When a 600 A switch opens, its blade leaves the main jaw at 13°, and one of a facing pair of sprung fingers must keep touching the blade's tip until 23°, so that the arc spares the jaw. The finger shares the jaw's M8 bolt, 21.5 mm from the blade's mid-plane and directly above the shaft axis, and seats on a jaw foot whose bend ends 11.6 mm from that plane. The blade is 6.35 mm thick with rounded edges and swings forward past the finger, which should touch it 36 to 46 mm from the seat and 48 to 66 mm ahead of the bolt; there the walls of the arc chamber stand 8.4 mm from the mid-plane, and the yearly need is 3,600.

The finger must be bolted in one place and touch in another, nearly 50 mm further forward. So its foot is an L: a tail under the bolt, and an arm that carries an upright strip 18 mm wide ahead of the jaw. The tail starts 12.5 mm from the mid-plane, clear of the jaw's bend.

The upright stands 2.3 mm off the blade for its first 22 mm, then leans in and touches with its last 10 mm, so contact stays at the blade's tip. Its outer face is 7.4 mm from the mid-plane, 1 mm inside the chamber wall.

It has to be conductor and spring at once, hence CuCr1Zr, 1.9 mm thick; plain copper would relax. It is bent 2° further than it sits, and the blade's round edge pushes it back. Two fingers carry 600 / (2 × 18 × 1.9) = 8.8 A/mm², acceptable because it lasts only for part of the stroke.

The blank is laser-cut, bent and silver-plated.

CAD program (FreeCAD, mm):

```python
"""Arcing finger. Hangs ahead of the main jaw, inside the arc chamber. It touches only the blade's tip, and makes first and breaks last.
Drawn upside down, with its seat on z = 0, the bolt's axis at y = 0 and the blade's mid-plane at x = 0, and as it sits on the blade:
the 2 degrees that it is bent further are not drawn."""

from math import atan2, cos, degrees, radians, sin, tan

import FreeCAD as App
import Part
from FreeCAD import Vector

THIN = 1.9
BAR = 6.35
CONTACT_W = 62
FINGER_BOLT_X = 21.5
ARC_FINGER_T = THIN
ARC_FINGER_Y = (48, 66)
ARC_FINGER_FOOT = (12.5, -10)
ARC_FINGER_SECTION = [(BAR / 2, 46), (BAR / 2, 36), (5.5, 22), (5.5, 0), (CONTACT_W / 2, 0)]  # from the main finger's foot
CLEARANCE = {4: 4.5, 6: 6.6, 8: 9, 10: 11, 12: 14, 16: 17.5}  # holes for bolts


def polar(radius, angle, about=(0, 0)):
    return (about[0] + radius * cos(radians(angle)), about[1] + radius * sin(radians(angle)))


def outline(*corners):
    """A polygon of corners (x, z), or (x, z, radius) where they are rounded."""
    points = [Vector(corner[0], 0, corner[1]) for corner in corners]
    stops = []
    for i, corner in enumerate(corners):
        point = points[i]
        if len(corner) == 2:
            stops.append([point])
            continue
        radius = corner[2]
        before = (points[i - 1] - point).normalize()
        after = (points[(i + 1) % len(points)] - point).normalize()
        half = before.getAngle(after) / 2
        middle = (before + after).normalize()
        reach = radius / tan(half)
        stops.append([point + before * reach, point + middle * (radius / sin(half) - radius), point + after * reach])
    edges = []
    for here, following in zip(stops, stops[1:] + stops[:1]):
        if len(here) == 3:
            edges.append(Part.Arc(*here).toShape())
        edges.append(Part.makeLine(here[-1], following[0]))
    return Part.Face(Part.Wire(edges))


def folded(points, t):
    """The section of a sheet that lies to the left of a line of points, bent at an inner radius of one thickness."""
    headings = [degrees(atan2(b[1] - a[1], b[0] - a[0])) for a, b in zip(points, points[1:])]
    near, far = [points[0]], [polar(t, headings[0] + 90, points[0])]
    for (u, v), before, after in zip(points[1:], headings, headings[1:]):
        turn = (after - before + 180) % 360 - 180
        near.append((u, v, 2 * t if turn > 0 else t))
        far.append((*polar(t / cos(radians(turn / 2)), before + 90 + turn / 2, (u, v)), t if turn > 0 else 2 * t))
    return outline(*near, points[-1], polar(t, headings[-1] + 90, points[-1]), *reversed(far))


(near, far), (inner, tail) = ARC_FINGER_Y, ARC_FINGER_FOOT
section = folded(ARC_FINGER_SECTION, ARC_FINGER_T)
section.translate(Vector(0, near, 0))
finger = section.extrude(Vector(0, far - near, 0))
foot = Part.makeBox(CONTACT_W / 2 - inner, near - tail, ARC_FINGER_T, Vector(inner, tail, 0))
hole = Part.makeCylinder(CLEARANCE[8] / 2, ARC_FINGER_T + 2, Vector(FINGER_BOLT_X, 0, -1))

result = finger.fuse(foot).cut(hole).removeSplitter()
Part.show(result)
```
